This is the top member of the exit door frame in a walk-through air shower. Heights are measured down from the roof's underside, depths inward from the cabin's end face, widths from the middle of the 800 mm opening.

- Roof: leave a 1.5 mm gap for packing. Two M5 screws come down at ±250, depth 35, into straps that are welded into the member.
- Jambs: their faces are 50 wide, and the frame is 70 deep. The corners are welded and must look continuous. The clear doorway is 670 wide and starts 65 down.
- Leaf: 40 thick, flush with the end face, top edge 52.5 down. It shuts against a lip seal that needs a 4 mm gap behind the leaf.
- Closer: its shoe takes two M5 screws, 44 apart, 25 down, centred 136 toward the hinges, which are on the right seen from outside. Estimated pull: 13 N m / 0.215 m = 60 N, to be tested.

It is seen and touched, and wiped daily with 70% isopropanol. We make 300 a year.

One folded sheet makes face, rebate and stop together, with no seam where the cloth passes. It is 304, 1.2 mm thick, polished after welding, which stands up to daily isopropanol. Its four folds stiffen it enough for such thin sheet.

From the end face the rebate goes 44 mm in: 40 for the leaf and 4 for the seal. The stop is 15 mm wide, so it brings the edge to the 65 mm asked for and overlaps the leaf by 12.5 mm. The back is open toward the roof, which lets the fixing straps be welded in between the two legs. Those legs end 1.5 mm short of the roof, for the packing.

The ends are mitred at 45°, from 797 mm long at the back to 670 mm at the stop. The laser cuts them square to the sheet, so that the polished sides meet all round the folds.

Two 7 mm holes take M5 rivet nuts for the closer's shoe, as 1.2 mm sheet is too thin to tap.

The part in FreeCAD (millimetres):

```python
"""Exit head. x runs down from the roof's underside, y inward from the end face, z from the middle of the opening toward the hinges."""

import math

import FreeCAD as App
import Part
from FreeCAD import Vector

PASSAGE = 800
T = 1.2
FIT = 1.5
R_LONG = 2.5  # inside radius of the four folds
CORNER = T + R_LONG
FRAME_DEPTH = 70
RIVET_NUTS = {3: (5, 9), 5: (7, 12)}  # shank, length as set
FRAME_FACE, REBATE, STOP = 50, 44, 15
SHOE_X = -136
SHOE_SCREWS = (-22, 22)


def bent(points, t=T, r=T):
    """Section of a sheet with square folds. The metal lies left of the line; each inside radius is r."""
    line = [Vector(*p) for p in points]
    ways = [(b - a).normalize() for a, b in zip(line, line[1:])]
    lefts = [Vector(-w.y, w.x, 0) for w in ways]
    other = [p + (a + b) * (t / (1 + a.dot(b))) for p, a, b in zip(line, lefts[:1] + lefts, lefts + lefts[-1:])]
    edges = [Part.LineSegment(line[0], other[0]).toShape(), Part.LineSegment(line[-1], other[-1]).toShape()]
    for side, outer_turn in ((line, 1), (other, -1)):
        start = side[0]
        for corner, a, b in zip(side[1:], ways, ways[1:]):
            radius = r + t if a.cross(b).z * outer_turn > 0 else r
            first = corner - a * radius
            middle = corner + (b - a) * (radius * (1 - math.sqrt(0.5)))
            last = corner + b * radius
            edges.append(Part.LineSegment(start, first).toShape())
            edges.append(Part.Arc(first, middle, last).toShape())
            start = last
        edges.append(Part.LineSegment(start, side[-1]).toShape())
    return Part.Face(Part.Wire(Part.sortEdges(edges)[0]))


def holes(d, way, points, depth=4):
    return [Part.makeCylinder(d / 2, 2 * depth, p - way * depth, way) for p in points]


def ring(radius, count, start=0):
    angles = [math.radians(start + 360 * k / count) for k in range(count)]
    return [(radius * math.cos(a), radius * math.sin(a)) for a in angles]


Y = Vector(0, 1, 0)
Z = Vector(0, 0, 1)


def frame_line(back):
    """The polished side of a frame member, whose legs end at x = back."""
    wide = FRAME_FACE + STOP
    return [(back, 0), (FRAME_FACE, 0), (FRAME_FACE, REBATE), (wide, REBATE), (wide, FRAME_DEPTH), (back, FRAME_DEPTH)]


def mitre_waste():
    """What the laser takes from an end at z = 0. It cuts square to the sheet, so that the polished sides of two members meet all round the folds."""
    line = [Vector(*p) for p in frame_line(FIT)]
    ways = [(b - a).normalize() for a, b in zip(line, line[1:])]
    stations = [(line[0] - ways[0] * CORNER, ways[0]), (line[0], ways[0])]
    for corner, a, b in zip(line[1:], ways, ways[1:]):
        radius = CORNER if a.cross(b).z > 0 else R_LONG
        stations += [(corner + (b * (1 - c) - a * (1 - s)) * radius, a * c + b * s) for c, s in ring(1, 12)[:4]]
    stations += [(line[-1], ways[-1]), (line[-1] + ways[-1] * CORNER, ways[-1])]
    sections = []
    for spot, along in stations:
        across, cut = Z.cross(along) * T, Z * max(spot.x, FIT)
        corners = [spot - across - Z, spot + across * 2 - Z, spot + across * 2 + cut, spot - across + cut]
        sections.append(Part.makePolygon(corners + corners[:1]))
    return Part.makeLoft(sections, True, True)


def frame_member(length, back=FIT):
    waste = mitre_waste()
    bottom = waste.translated(Z * (-length / 2))
    top = waste.mirror(Vector(0, 0, 0), Z).translated(Z * (length / 2))
    member = bent(frame_line(back), T, R_LONG).extrude(Z * length).translated(Z * (-length / 2))
    return member.cut(bottom).cut(top)


hand = -1

part = frame_member(PASSAGE)
for hole in holes(RIVET_NUTS[5][0], Y, [Vector(FRAME_FACE / 2, 0, hand * (SHOE_X + x)) for x in SHOE_SCREWS]):
    part = part.cut(hole)

result = part
Part.show(result)
```
